A pallet truck has a sprung swivel castor on each side of its drive wheel. This part joins one castor to the welded frame. Sizes are from the castor's swivel axis.
- The castor's flange is 104 x 84 mm, with M10 bolts at ±40 mm lengthwise and ±30 mm across. They come from below through 13 mm of flange and shim. A Ø50 spring pot rises through the middle.
- Push from the castor: up to 3.5 kN, when the laden truck's drive wheel stands in a hollow at the bottom of its travel and the castor's spring is fully pressed in. It acts at the castor's wheel, which trails the swivel axis by 30 mm.
- Frame to join: a cross wall 130 mm behind; a side plate standing on top, its outer face 85 mm outward; and a curved front skirt. The skirt's inside lies 122 mm outward and 169 mm ahead, with a 64 mm corner, and its side ends 76 mm ahead.
- The drive unit sweeps a 143 mm radius about a point 240 mm inward and 22 mm ahead.
- A cable grommet for a Ø28 hole sits 130 mm ahead and 22 mm outward.
- Indoor use; 240 a year.

The bolts come from below and the top is hard to reach once the frame is closed, so the plate itself carries the threads. That sets the thickness: 12 mm of S355 gives M10 1.2 diameters of thread. Strength would allow less. Even if only the cross wall held it, 3.5 kN at 160 mm, with the castor's wheel swung ahead, on a 165 mm wide plate gives 141 MPa.

It is a flat laser-cut plate. Its edge follows the inside of the skirt round the corner, then steps in to the side plate's outer face, so it can be welded to all three neighbours. The inner edge is straight, 80 mm inward of the castor, which leaves 17 mm to the turning drive unit. A Ø52 hole clears the spring pot by 1 mm all round.

The plate has no folds or one-sided features, so the same piece turned over serves the other side. It is powder coated with the frame.

The model, in FreeCAD:

```python
"""Castor deck of the far side, in the truck's coordinates: the castor's swivel axis stands at x = -470, y = 240.
Ahead is -x, outward is +y, and z = 0 is the plate's middle plane."""

import FreeCAD as App
import Part
from FreeCAD import Vector
from math import atan2, asin, cos, sin, pi

WALL_X = -332
WALL_T = 8
FRAME_Y = 313
FRAME_T = 12
FRAME_OUT = FRAME_Y + FRAME_T
CASTOR_X = -470
CASTOR_Y = 240
CASTOR_POT = 50
CASTOR_HOLES = [(u, v) for u in (-40, 40) for v in (-30, 30)]
SKIRT_X = -670
SKIRT_HALF = 368
SKIRT_END = -546
SKIRT_T = 6
CROWN_R = 2200
CORNER_X = SKIRT_X + 38
CORNER_R = 70
DECK_Y = 160

HARNESS_HOLE = 28


def on_circle(centre, radius, angle):
    return centre + Vector(radius * cos(angle), radius * sin(angle), 0)


def arc(centre, radius, start, end):
    """An arc about a centre, between two angles in radians."""
    return Part.Arc(
        on_circle(centre, radius, start),
        on_circle(centre, radius, (start + end) / 2),
        on_circle(centre, radius, end),
    ).toShape()


def flat_piece(face, thickness, *bores):
    """A plate about its middle plane, with holes (diameter, spots)."""
    plate = face.extrude(Vector(0, 0, thickness))
    plate.translate(Vector(0, 0, -thickness / 2))
    tools = [
        Part.makeCylinder(d / 2, 2 * thickness, Vector(x, y, -thickness))
        for d, spots in bores
        for x, y in spots
    ]
    return plate.cut(tools)


WALL_FRONT = WALL_X - WALL_T
CASTOR_BOLTS = [(CASTOR_X + u, CASTOR_Y + v) for u, v in CASTOR_HOLES]
DECK_WAY = (-600, 262)

# The crowned front and the round corner, seen from above, inside the skirt
lean = atan2(CORNER_X - SKIRT_X, SKIRT_HALF)
crown_centre = Vector(SKIRT_X + CROWN_R / cos(lean), 0, 0)
crown_r = CROWN_R - SKIRT_T
corner_centre = Vector(CORNER_X + CORNER_R * (1 - sin(lean)) / cos(lean), SKIRT_HALF - CORNER_R, 0)
corner_r = CORNER_R - SKIRT_T
crown_end = pi - asin(DECK_Y / crown_r)

outline = Part.makePolygon([
    on_circle(crown_centre, crown_r, crown_end),
    Vector(WALL_FRONT, DECK_Y, 0),
    Vector(WALL_FRONT, FRAME_OUT, 0),
    Vector(SKIRT_END, FRAME_OUT, 0),
    Vector(SKIRT_END, SKIRT_HALF - SKIRT_T, 0),
    on_circle(corner_centre, corner_r, pi / 2),
])
corner = arc(corner_centre, corner_r, pi / 2, pi - lean)
front = Part.LineSegment(
    on_circle(corner_centre, corner_r, pi - lean),
    on_circle(crown_centre, crown_r, pi - lean),
).toShape()
crown = arc(crown_centre, crown_r, pi - lean, crown_end)

shape = Part.Face(Part.Wire(outline.Edges + [corner, front, crown]))

result = flat_piece(
    shape,
    FRAME_T,
    (10, CASTOR_BOLTS),
    (CASTOR_POT + 2, [(CASTOR_X, CASTOR_Y)]),
    (HARNESS_HOLE, [DECK_WAY]),
)
Part.show(result)
```
